Design the last gear in the drive of a floor robot's wheel. It sits on the wheel's axle inside a greased, closed case.

Heights are from the case's inner floor; the cover is at 10 mm.
- Driving pinion: acetal, 12 teeth, module 0.8, 20°, profile shift +0.3, at a centre distance of 22.4 mm, from 0.5 to 5.5 mm high.
- Ratio: 44:12.
- Axle: a knurled steel seat of 6 mm diameter, from 0.2 to 9.7 mm. The gear is pushed on from the cover's side, floor face first.
- Above 5.5 mm, the pinion's own large wheel leaves a radius of only 6.9 mm round our axle.
- The case wall is at a radius of 19 mm.

Torque is 0.15 N m at 85 rpm, with peaks of 0.6 N m when the robot climbs a sill. Both directions occur. Each robot has two: 120,000 a year.

The ratio and the pinion fix 44 teeth of module 0.8. A profile shift of −0.3 balances the pinion's and keeps the distance at 22.4 mm. The tips then reach 18.2 mm, inside the wall.

At the peak the teeth carry 0.6 / 0.0176 = 34 N. They are 4.6 mm wide and 4.5 mm of that meets the pinion, so the root stress is about 34 / (4.5 × 0.8 × 0.35) = 27 MPa. Acetal bears this as a peak and runs quietly against plastic. Moulding gives finished teeth at this volume.

Torque passes to the axle through its knurl, which needs length. So an 11 mm hub makes the gear 9.2 mm long, inside the 6.9 mm radius that is free there. The bore is 5.92 mm. Its first 4 mm are wider, to lead the axle in straight; the remaining 5.2 mm grip.

A ring 2.4 mm deep is sunk into the lower face. It leaves a 2.2 mm web, so there is no thick lump to shrink and pull the teeth out of round.

The model, in CadQuery:

```python
"""Axle gear. Its origin lies on its lower face, which sits 0.4 mm above the case's inner floor."""

import math
import cadquery as cq

DRAFT = 0.6
ARM_FLOOR = 1.8
ARM_DEPTH = 11.8
WHEEL_STAGES = [(0.5, 44), (0.6, 50), (0.8, 44)]  # module and teeth of each wheel
SHIFT = 0.3
BACKLASH = 0.07
AXLE_GEAR_D = 6


def polar(radius, angle):
    return radius * math.cos(math.radians(angle)), radius * math.sin(math.radians(angle))


def slope(angle):
    return math.tan(math.radians(angle))


def teeth(module, count, shift):
    """Involute teeth of 20 degrees, with a gap on +x."""
    pitch = module * count / 2
    base, tip, root = pitch * math.cos(math.radians(20)), pitch + module * (1 + shift), pitch - module * (1.25 - shift)
    involute = lambda r: math.tan(math.acos(base / r)) - math.acos(base / r)
    half = lambda r: math.degrees((math.pi / 2 + 2 * shift * slope(20) - BACKLASH) / count + involute(pitch) - involute(r))
    middle, step = (base + tip) / 2, 360 / count
    outline = cq.Workplane("XY").moveTo(*polar(root, step / 2 - half(base)))
    for k in range(count):
        at = (k + 0.5) * step
        if k:
            outline = outline.lineTo(*polar(root, at - half(base)))
        outline = (
            outline.lineTo(*polar(base, at - half(base)))
            .threePointArc(polar(middle, at - half(middle)), polar(tip, at - half(tip)))
            .lineTo(*polar(tip, at + half(tip)))
            .threePointArc(polar(middle, at + half(middle)), polar(base, at + half(base)))
            .lineTo(*polar(root, at + half(base)))
        )
    return outline.close()


def turned(*points):
    """The profile through the points (radius, z), revolved about the z axis."""
    return cq.Workplane("XZ").polyline(points).close().revolve(360, (0, 0, 0), (0, 1, 0))


module, count = WHEEL_STAGES[2]
hub_r = (AXLE_GEAR_D + 5) / 2
rim_r = module * (count - 8) / 2
lead_r = (AXLE_GEAR_D + 0.4) / 2
top = ARM_DEPTH - ARM_FLOOR - 0.8

recess = turned(
    (hub_r, 0),
    (rim_r, 0),
    (rim_r - 2.4 * slope(2), 2.4),
    (hub_r + 2.4 * slope(2), 2.4),
)
hub = turned((0, 4.6), (hub_r, 4.6), (hub_r - (top - 4.6) * slope(DRAFT), top), (0, top))
bore = cq.Workplane("XY").circle((AXLE_GEAR_D - 0.08) / 2).extrude(ARM_DEPTH)
lead_in = turned((0, 0), (lead_r, 0), (lead_r - 4 * slope(1.5), 4), (0, 4))  # leads the axle in

result = (
    teeth(module, count, -SHIFT)
    .extrude(4.6)
    .cut(recess)
    .union(hub)
    .cut(bore)
    .cut(lead_in)
)
```
